The wrist of a robot arm turns in a fork 92 mm wide that closes 69 mm behind the wrist axis; the datum is where that axis crosses the tool's. This part takes the reducer's output on the left, seen from ahead (face at 31 mm, pilot 38 mm, six M5 threads on 27 mm, in a fixed housing 63 mm across that reaches to 34 mm), a hollow bearing ring on the right (84.84 mm spigot, face at 42 mm, four M4 screws on 62 mm), and in front a round tool-drive housing of 78 mm with an O-ring, seated 38 mm ahead with four M4 screws on 68 mm, in pairs 30 degrees apart at top and bottom. That housing's motor, 38 mm square, reaches back to 33 mm behind the datum, and its leads leave through the ring. A 6 mm setting pin enters from the left, 47 mm straight above the wrist axis; peak torque is 44 N m, and ten are made a year.

Two of the three joints share the wrist axis, so the body is turned from 6061 bar, 118 mm across and 88 wide. That leaves 2 mm to each side of the fork and 10 behind.

A chamber is then milled from the front, 50 by 46 mm and ending 36 mm behind the datum, 3 mm past the motor. It is wider on the right, where the leads come off. A 54 mm opening on that side passes the leads, and also the driver for the reducer's six screws, which go in from the chamber before the ring is closed up.

Those screws clamp 5 mm of wall. At peak torque each carries 44 / 0.0135 / 6 = 540 N by friction.

On the left, a 65 mm recess clears the fixed housing by 1 mm all round. In front, the 78 mm bore starts with a 20 degree lead-in, so that the O-ring enters uncut. The drum is polished and anodised.

The part in OpenSCAD (millimetres):

```openscad
// Wrist drum.

$fn = 180;
eps = 0.01;

LEAD = 0.5;
PITCH = 0.7;  // M4
TAP_DRILL = 3.3;  // M4
CLEARANCE = 5.5;  // M5
COUNTERBORE = 10;  // M5
DRILL_POINT = 140;

// Housed strain wave unit: the flange's rear face is z = 0 and the output looks up.
WAVE_FLANGE = 8;
WAVE_BODY = 63;
WAVE_LENGTH = 37;
WAVE_PROUD = 3;
WAVE_OUTPUT = 38;
WAVE_OUT_PCD = 27;
WAVE_OUT_SCREWS = 6;

ZERO_PIN = 6;
WRIST_SEAT_X = -60;
DRUM = 118;
DRUM_W = 88;
DRUM_OPENING = 54;
DRUM_SEAT = 38;
CHAMBER_X = [-22, 28];
CHAMBER_H = 46;
CHAMBER_END = 36;
CHAMBER_R = 10.5;
RING_X = 42;
RING_SHOULDER = 85;
RING_PCD = 62;
WRIST_ZERO_R = 47;
NOSE = 78;
NOSE_PCD = 68;
NOSE_MOUTH = 44;  // where the lead-in for the tool-drive housing's O-ring starts
RING_LEAD_ANGLE = 20;  // the lead-in's slope to ISO 3601-2

W5_FACE = WRIST_SEAT_X - WAVE_FLANGE + WAVE_LENGTH;
DRUM_SPOTFACE = CHAMBER_X[0] + 4 - W5_FACE;

// Local z points along x, and local x along y.
module across() {
    rotate([90, 0, 90]) children();
}

// Local z points ahead, along -y.
module ahead() {
    rotate([90, 0, 0]) children();
}

// A blind hole down from z = 0, with its drill's smaller shank and point below.
module blind_hole(d, depth, drill_d, drilled) {
    rotate_extrude()
        polygon([
            [0, eps], [d / 2, eps], [d / 2, -depth],
            [drill_d / 2, -depth], [drill_d / 2, -drilled],
            [0, -drilled - drill_d / 2 / tan(DRILL_POINT / 2)]
        ]);
}

module tapped(depth) {
    blind_hole(4, depth, TAP_DRILL, depth + 2.5 * PITCH);
}

module blank() {
    clearing = WAVE_BODY / 2 + 1;
    pilot = WAVE_OUTPUT / 2;
    step = W5_FACE - WAVE_PROUD + 1;
    across() rotate_extrude()
        polygon([
            [0, W5_FACE],
            // reducer side
            [pilot, W5_FACE], [pilot, step + LEAD], [pilot + LEAD, step],
            [clearing, step], [clearing, LEAD - DRUM_W / 2], [clearing + LEAD, -DRUM_W / 2],
            // rim
            [DRUM / 2 - 1, -DRUM_W / 2], [DRUM / 2, 1 - DRUM_W / 2],
            [DRUM / 2, DRUM_W / 2 - 1], [DRUM / 2 - 1, DRUM_W / 2],
            // ring side
            [RING_SHOULDER / 2 + LEAD, DRUM_W / 2], [RING_SHOULDER / 2, DRUM_W / 2 - LEAD],
            [RING_SHOULDER / 2, RING_X], [0, RING_X]
        ]);
}

// Nose mouth, lead-in and seat
module nose_bore() {
    ahead() rotate_extrude()
        polygon([
            [0, DRUM_SEAT], [NOSE / 2, DRUM_SEAT],
            [NOSE / 2, NOSE_MOUTH - LEAD / tan(RING_LEAD_ANGLE)],
            [NOSE / 2 + LEAD, NOSE_MOUTH],  // its edges are rounded in polishing
            [NOSE / 2 + LEAD, DRUM / 2 + 1], [0, DRUM / 2 + 1]
        ]);
}

module motor_chamber() {
    ahead() translate([0, 0, -CHAMBER_END])
        linear_extrude(CHAMBER_END + DRUM_SEAT + eps)
            offset(r = CHAMBER_R) offset(delta = -CHAMBER_R)
                translate([CHAMBER_X[0], -CHAMBER_H / 2])
                    square([CHAMBER_X[1] - CHAMBER_X[0], CHAMBER_H]);
}

module nose_threads() {
    ahead() for (angle = [75, 105, 255, 285])
        rotate([0, 0, angle]) translate([NOSE_PCD / 2, 0, DRUM_SEAT]) tapped(8);
}

module cable_opening() {
    across() translate([0, 0, CHAMBER_X[1] - 10])
        cylinder(d = DRUM_OPENING, h = RING_X - CHAMBER_X[1] + 10 + eps);
}

module ring_threads() {
    across() for (k = [0:3])
        rotate([0, 0, 45 + 90 * k]) translate([RING_PCD / 2, 0, RING_X]) tapped(9);
}

module reducer_screws() {
    across() for (k = [0:WAVE_OUT_SCREWS - 1])
        rotate([0, 0, (180 + 360 * k) / WAVE_OUT_SCREWS])
            translate([WAVE_OUT_PCD / 2, 0, W5_FACE]) {
                translate([0, 0, -eps]) cylinder(d = CLEARANCE, h = DRUM_SPOTFACE);
                translate([0, 0, DRUM_SPOTFACE - 8]) cylinder(d = COUNTERBORE, h = 8);
            }
}

module zero_hole() {
    translate([-DRUM_W / 2, 0, WRIST_ZERO_R]) rotate([0, -90, 0])
        blind_hole(ZERO_PIN, 9, ZERO_PIN - 0.2, 10);
}

difference() {
    blank();
    nose_bore();
    motor_chamber();
    nose_threads();
    cable_opening();
    ring_threads();
    reducer_screws();
    zero_hole();
}
```
